- Positions the windings and sensors inside a thin motor blade while resin is poured under vacuum, and insulates them from the metal bar that grips the blade's lower 8.5 mm.
- Datum: blade's lower left corner, x to the right, z up.
- Blade: 146 mm long, 3.6 mm thick in all, with a 0.2 mm skin on each face. The magnet track's back lies at z 38.5.
- Twelve coils, 10.3 × 33 × 3.1 mm with end corners of 5 mm radius, centred at z 19, from x 22.2 at 10.67 mm pitch.
- Sensor board, 14.2 × 33.4 × 0.8 mm, centred at x 8.45, z 20.
- Three 2.6 mm thermistors between the coils' upper ends at x 27.5, 38.2, 48.8, wired to the board. They trip at 130 °C.
- Coil links, 0.45 mm wire, run below the coils; the phases leave at x 22.
- The bar's floor is 2 mm higher up to x 12.
- 19 N per coil, about 120 °C.
- The motor runs from a 160 V bus. Flash test: 1.5 kV from the winding to the bar, 3 kV from the winding to the sensors.
- 200 a year.

Two skins take 0.4 mm of the blade, so the frame is 3.2 mm thick. It is phenolic laminate, faced to thickness and routed from one side. The material insulates and cuts cleanly, but common grades are good for only about 120 °C: that leaves no margin in service, and the thermistors let the winding reach 130 °C. Before it is made, the frame must change to class F glass-epoxy laminate, good for 155 °C, and so must the skins, which are phenolic too; a heat run must prove it.

The coils stand so close that full webs between them would be only 0.27 mm thick. Instead, teeth 2.2 mm high reach between the rounded coil ends, where there is room for a tip about 2 mm wide. They set the pitch with 0.05 mm of play round each coil, and resin fills the rest.

Coils start 2.5 mm above the lower edge. The links run there in a channel 1.8 mm deep, which leaves 1.4 mm of laminate behind them and 1 mm below.

Along the top, an open channel takes the thermistor leads and opens into the board's nest and, through three notches, into the first four coil nests, so resin can enter. The other eight fill from the side, through the 0.37 mm gaps between the coils and along the links' channel. They have no vent at the top, so the vacuum must draw out their air first. The frame ends at z 37.8, 0.7 mm under the track's back. A step at the left, 2 mm high, passes the end of the bar's raised floor by 2 mm, but has no gap above it: an error of 0.1 mm there can lift the blade's left end by as much, which the 0.7 mm under the track's back allows.

The model, in CadQuery:

```python
"""Coil frame, drawn where it sits in the motor: the brief's datum, the blade's lower left corner, is at x = -80, z = 16.5.
The frame's near face is at y = -24.6, and its far face, from which it is routed, at y = -21.4."""

import cadquery as cq

RAIL_SEAT = 64
TRACK_SEAT = -15
TRACK_W = 16
TRACK_TOP = RAIL_SEAT
SLOT_Y = TRACK_SEAT - TRACK_W / 2
BACK = 9
SLOT_TOP = TRACK_TOP - BACK
POLE = 8
TABLE_L = 160
FORCER_L = 146
FORCER_X = (-TABLE_L / 2, FORCER_L - TABLE_L / 2)
BLADE_T = 3.6
BLADE_Z = (16.5, SLOT_TOP - 0.7)
BRIDGE_X = -68
BRIDGE_Z = 18.5
BLADE_STEP = (FORCER_X[0] - 2, BRIDGE_X + 2, BLADE_Z[0] - 2, BRIDGE_Z)  # from x, to x, from z, to z
SKIN, FRAME_WALL, FRAME_PLAY = 0.2, 1.3, 0.05
FRAME_T = BLADE_T - 2 * SKIN
FRAME_Y = (SLOT_Y - FRAME_T / 2, SLOT_Y + FRAME_T / 2)
COIL = (10.3, 3.1, 33)
COIL_R = 5
COIL_BOTTOM = 19
COIL_Z = COIL_BOTTOM + COIL[2] / 2
COIL_PITCH = 4 * POLE / 3
COIL_X = [FORCER_X[1] - FRAME_WALL - FRAME_PLAY - COIL[0] / 2 - COIL_PITCH * k for k in range(12)]
NEST, TOOTH_H = (COIL[0] + 2 * FRAME_PLAY, COIL[2] + 2 * FRAME_PLAY, COIL_R + FRAME_PLAY), 2.2  # teeth between the coils' round ends set their pitch
LINK_WAY_Z = (17.5, 22)
WAY_DEPTH = 1.8
PHASE_EXIT = (COIL_X[-1] - 2, COIL_X[-1] + 2, LINK_WAY_Z[0], COIL_BOTTOM)  # from x, to x, from z, to z
BEAD_NOTCH = 3
SENSOR_WAY_Z = 53
BEAD_X = [COIL_X[-1] + COIL_PITCH * (k + 0.5) for k in range(3)]  # at the hot end, each against two coils, so that all three phases are watched
HALL_W = 14.2
HALL_H = 33.4
HALL_R = 1
HALL_Z = 36.5
HALL_AT = (FORCER_X[0] + FRAME_WALL + FRAME_PLAY + HALL_W / 2, FRAME_Y[0], HALL_Z)  # its back lies on the near skin; parts and solder joints face the resin


def slab(x, y, z):
    """A box between the given pairs of coordinates."""
    middle = (sum(x) / 2, sum(y) / 2, sum(z) / 2)
    return cq.Workplane("XY", origin=middle).box(abs(x[1] - x[0]), abs(y[1] - y[0]), abs(z[1] - z[0]))


def about(middle, size):
    return middle - size / 2, middle + size / 2


def recess(x0, x1, z0, z1, y, depth, r):
    """A pocket with round corners in an upright face, from y over depth."""
    outline = cq.Sketch().rect(x1 - x0, z1 - z0).vertices().fillet(r)
    return (
        cq.Workplane("XZ", origin=((x0 + x1) / 2, y, (z0 + z1) / 2))
        .placeSketch(outline)
        .extrude(-depth)
    )


def frame_rooms():
    """What is cut out of the coil frame, from its far face: from x, to x, from z, to z, depth, corner radius."""
    (w, h, r), coils = NEST, (COIL_X[-1], COIL_X[0])
    board = about(HALL_AT[0], HALL_W + 2 * FRAME_PLAY), about(HALL_AT[2], HALL_H + 2 * FRAME_PLAY)
    return {
        "between the teeth": [(*coils, *about(COIL_Z, h - 2 * TOOTH_H), FRAME_T, 2)],
        "coil nest": [(*about(x, w), *about(COIL_Z, h), FRAME_T, r) for x in COIL_X],
        "way for the links": [(PHASE_EXIT[0], coils[1] + 2, *LINK_WAY_Z, WAY_DEPTH, 1)],
        "way out for the phases": [(*PHASE_EXIT[:3], LINK_WAY_Z[1], FRAME_T, 1)],
        "board nest": [(*board[0], *board[1], FRAME_T, HALL_R)],
        "thermistor notch": [(*about(x, BEAD_NOTCH), COIL_Z + h / 2 - 2 * TOOTH_H, board[1][1], FRAME_T, 1) for x in BEAD_X],
        "way for the sensor leads": [(HALL_AT[0], BEAD_X[-1] + BEAD_NOTCH, SENSOR_WAY_Z, BLADE_Z[1] + 2, WAY_DEPTH, 1)],
        "step over the air port": [(*BLADE_STEP, FRAME_T, 1)],
    }


def make_coil_frame():
    rooms = [room for kind in frame_rooms().values() for room in kind]
    frame = slab(FORCER_X, FRAME_Y, BLADE_Z)
    for *outline, depth, r in rooms:
        frame = frame.cut(recess(*outline, FRAME_Y[1], -depth, r))
    return frame


result = make_coil_frame()
```
